- Caps one end of a stator tooth, guides the coil over it and anchors the wire's ends. The same piece serves both ends: 480,000 a year.
- Datum: end face of the steel, z = 0; y runs out from the motor axis.
- Tooth: 3.8 mm wide from y = 14.4 to 23.2, bore radius 13.5. A 1.3 mm hole at y = 24.6 locates the cap.
- Slot liners stand 1.5 mm out of the steel along the tooth's flanks and must lie flat on the cap.
- Coil: 0.5 mm wire, six layers, 2.9 mm build.
- At one end of the tooth only, two 0.64 mm square pins, 5.5 mm long, at x = ±4.2, y = 24.3. Each takes two turns of wire, then a circuit board whose near face lies at z = 5.2.
- Room: twelve teeth stand in a ring, 30° apart. At the end without pins the motor's frame has a shoulder against the steel, and its bore there leaves a radius of 26 mm for the cap.
- Up to 100 °C; must not feed a flame.

This is a small moulding in PBT with 30 % glass, V0 grade. It parts at the face that lies on the steel, so everything above draws one way.

The saddle is as wide as the tooth and 2 mm high: 1.5 mm of straight flank for the liners, then a 0.5 mm radius for the wire. The coil tops out at 2 + 2.9 = 4.9 mm, so cheeks of 5.2 mm hold its layers and also carry the board. The inner cheek is 0.9 mm thick and ends at the bore.

Each pin sits in a boss 3.7 mm high. That leaves 1.5 mm under the board for two turns of wire. The pin's hole is round, 0.82 mm, so only the square pin's corners cut in and the boss is not split. A tapered peg enters the steel from a small foot, where the gate also sits.

The model, in FreeCAD:

```python
"""Tooth insulator."""

import FreeCAD as App
import Part
from FreeCAD import Vector
from math import radians, tan

TOOTH_W = 3.8
TIP_BACK = 14.4
YOKE_FACE = 23.2
PEG_AT = 24.6
PEG_HOLE = 1.3
LINER_LAP = 1.5  # the liner stands out of the stack and lies on the insulator
SADDLE_R = 0.5
SADDLE_H, CHEEK_H, INNER_CHEEK_T, OUTER_CHEEK_T = LINER_LAP + SADDLE_R, 5.2, 0.9, 1.2
INNER_CHEEK_W, OUTER_CHEEK_W, CHEEK_TOP_W = 6.7, 11.4, 6.4
FOOT_W, FOOT_T, FOOT_H = 6, 1.6, 1  # the gate's stub on the foot clears the frame's shoulder
TERMINAL_X = 4.2
TERMINAL_AT = 24.3
TERMINAL_BOSS_D, TERMINAL_BOSS_H, TERMINAL_HOLE, TERMINAL_SUNK = 2.2, 3.7, 0.82, 2.2  # only the pin's corners cut into its hole
TERMINAL_PLACES = [(s * TERMINAL_X, TERMINAL_AT) for s in (1, -1)]


def slope(length, angle):
    return length * tan(radians(angle))


def drafted(long, wide, r, place, height, angle):
    """The rounded rectangle at z = 0, drawn up to the height, narrowing by the draft angle."""
    inset = slope(height, angle)
    foot = rounded(long, wide, r, place, 0)
    end = rounded(long - 2 * inset, wide - 2 * inset, r - inset, place, height)
    return Part.makeLoft([foot, end], True, True)


def rounded(long, wide, r, place, z):
    x, y = place
    dx, dy = long / 2, wide / 2
    up = Vector(0, 0, 1)
    return Part.Wire([
        Part.makeLine(Vector(x - dx + r, y - dy, z), Vector(x + dx - r, y - dy, z)),
        Part.makeCircle(r, Vector(x + dx - r, y - dy + r, z), up, 270, 360),
        Part.makeLine(Vector(x + dx, y - dy + r, z), Vector(x + dx, y + dy - r, z)),
        Part.makeCircle(r, Vector(x + dx - r, y + dy - r, z), up, 0, 90),
        Part.makeLine(Vector(x + dx - r, y + dy, z), Vector(x - dx + r, y + dy, z)),
        Part.makeCircle(r, Vector(x - dx + r, y + dy - r, z), up, 90, 180),
        Part.makeLine(Vector(x - dx, y + dy - r, z), Vector(x - dx, y - dy + r, z)),
        Part.makeCircle(r, Vector(x - dx + r, y - dy + r, z), up, 180, 270),
    ])


def make_insulator():
    """The end cap of a tooth: a saddle and two cheeks flush with the slot's walls, so that the liners lap on them; two bosses for terminal pins; a foot with its peg. z = 0 lies on the stack."""
    outer_cheek = (0, YOKE_FACE + OUTER_CHEEK_T / 2)
    saddle = Part.makeBox(TOOTH_W, YOKE_FACE - TIP_BACK + 0.8, SADDLE_H, Vector(-TOOTH_W / 2, TIP_BACK - 0.4, 0))
    top_edges = [e for e in saddle.Edges if e.BoundBox.ZMin > SADDLE_H - 0.01 and e.BoundBox.YLength > 1]
    saddle = saddle.makeFillet(SADDLE_R, top_edges)
    bodies = [
        drafted(INNER_CHEEK_W, INNER_CHEEK_T, 0.3, (0, TIP_BACK - INNER_CHEEK_T / 2), CHEEK_H, 0.55),
        drafted(CHEEK_TOP_W, OUTER_CHEEK_T, 0.3, outer_cheek, CHEEK_H, 1),
        drafted(OUTER_CHEEK_W, OUTER_CHEEK_T, 0.3, outer_cheek, TERMINAL_BOSS_H, 1),
        drafted(FOOT_W, FOOT_T, 0.4, (0, PEG_AT), FOOT_H, 1),
    ]
    for x, y in TERMINAL_PLACES:
        bodies.append(Part.makeCone(TERMINAL_BOSS_D / 2, TERMINAL_BOSS_D / 2 - slope(TERMINAL_BOSS_H, 1), TERMINAL_BOSS_H, Vector(x, y + 0.02, 0)))
    bodies.append(Part.makeCone(PEG_HOLE / 2 - 0.1, PEG_HOLE / 2 - 0.03, 1.2, Vector(0, PEG_AT, -1.2)))
    insulator = saddle.multiFuse(bodies).removeSplitter()
    for x, y in TERMINAL_PLACES:
        insulator = insulator.cut(Part.makeCylinder(TERMINAL_HOLE / 2, TERMINAL_SUNK, Vector(x, y, TERMINAL_BOSS_H - TERMINAL_SUNK)))
    return insulator.removeSplitter()


result = make_insulator()
Part.show(result)
```
